We need the clockwise propeller (seen from above) for a small ducted quadcopter weighing 61 g on four rotors.

Take the motor's top face as datum. Its plain 1.0 mm steel shaft stands 5.5 mm above it, and a fixed collar 1 mm thick covers the face, so the hub must run clear of that. The duct is moulded foam, 45 mm in bore, true to a few tenths. Hover needs 15.3 g of lift from each rotor at roughly 30,000 rpm; the worst case is 26 g. The motor gives 0.75 mN m continuously, 1.3 mN m at peak, and up to about 39,000 rpm on a fresh cell. Blades will strike fingers and carpet. Owners replace propellers, so no separate fastener, please. Two go on each aircraft: 200,000 a year.

Blades that strike things should bend and recover, which suits injection-moulded PP. Spin is no problem: at 39,000 rpm the tip runs at 83 m/s, and a uniform blade sees 0.5 x 900 x 83² = 3.1 MPa at its root. The narrower root here may double that, which PP still bears easily.

Two blades span 41 mm and leave 2 mm to the foam wall. The pitch falls from 30° near the hub to 12.5° at the tip, because the tip moves faster through the same inflow. The chord is widest, 7.6 mm, at mid-span. Edges are a blunt 0.7 mm so that the thin blade fills.

The 3.7 mm hub is a press fit. Its bore is 3.9 mm deep, so the shaft bottoms with the hub 0.6 mm above the collar. The first part is 1.04 mm and guides the shaft; the last 2.3 mm is 0.95 ±0.03 and grips by 0.02 to 0.08 mm. Grip at the loose end needs a test against 1.3 mN m.

The model, in build123d:

```python
"""Black propeller. z runs up from the hub's underside, which sits 1.6 mm above the motor's top face."""

import math
from build123d import *

WALL = 1
SHAFT_OUT = 5.5
PROP_HUB_D, PROP_HUB_HIGH, PROP_GAP = 3.7, 5.6, 0.6
PROP_BORE, PROP_LAND, PROP_GUIDE = 0.95, 2.3, 1.04   # the land is pressed onto the shaft, with the motor backed from below; a wider mouth guides the shaft
PROP_GRIP = SHAFT_OUT - WALL - PROP_GAP   # the shaft bottoms in the hub, which so stays clear of the collar
BLADE = [                               # radius, chord, pitch angle, thickness, height in the hub
    (0.9, 2.5, 36, 1, 3.6), (4, 4.7, 30, 0.9, 3.7), (7.5, 6.8, 23, 0.85, 3.8), (11, 7.6, 19, 0.85, 3.9),
    (14.5, 7.5, 16, 0.8, 4.1), (17.5, 6.7, 14, 0.8, 4.4), (20.4, 5.1, 12.5, 0.8, 4.7),
]
BLADE_EDGE = 0.7                        # blunt edges, so that the blade fills
UP = (Align.CENTER, Align.CENTER, Align.MIN)


def blade_edges(r, chord, angle, hand):
    """Leading and trailing edge of a section, (y, z) about its middle. hand: 1 turns anticlockwise from above."""
    y, z = chord / 2 * math.cos(math.radians(angle)), chord / 2 * math.sin(math.radians(angle))
    return (hand * y, z), (-hand * y, -z)


def blade_section(r, chord, angle, thick, high, hand):
    (y0, z0), (y1, z1) = blade_edges(r, chord, angle, hand)
    slant = 2 * math.cos(math.radians(angle))
    land, half, camber = BLADE_EDGE / slant, thick / slant, 0.03 * chord
    upper = Edge.make_bezier((r, y0, high + z0 + land), (r, 0, high + 2 * (camber + half) - land), (r, y1, high + z1 + land))
    lower = Edge.make_bezier((r, y1, high + z1 - land), (r, 0, high + 2 * (camber - half) + land), (r, y0, high + z0 - land))
    return Face(Wire([upper, Edge.make_line(upper @ 1, lower @ 0), lower, Edge.make_line(lower @ 1, upper @ 0)]))


hand = -1

with BuildPart() as blade:
    loft([blade_section(*row, hand) for row in BLADE])
with BuildPart() as part:
    Cylinder(PROP_HUB_D / 2, PROP_HUB_HIGH, rotation=(0, 0, 90), align=UP)
    fillet(part.edges().sort_by(Axis.Z)[-1], 0.9)
    with PolarLocations(0, 2):
        add(blade.part)
    Cylinder(PROP_BORE / 2, PROP_GRIP, align=UP, mode=Mode.SUBTRACT)
    Cylinder(PROP_GUIDE / 2, PROP_GRIP - PROP_LAND, align=UP, mode=Mode.SUBTRACT)
    Cone(PROP_BORE / 2 + 0.3, PROP_BORE / 2 - 0.1, 0.4, align=UP, mode=Mode.SUBTRACT)

result = part.part
```
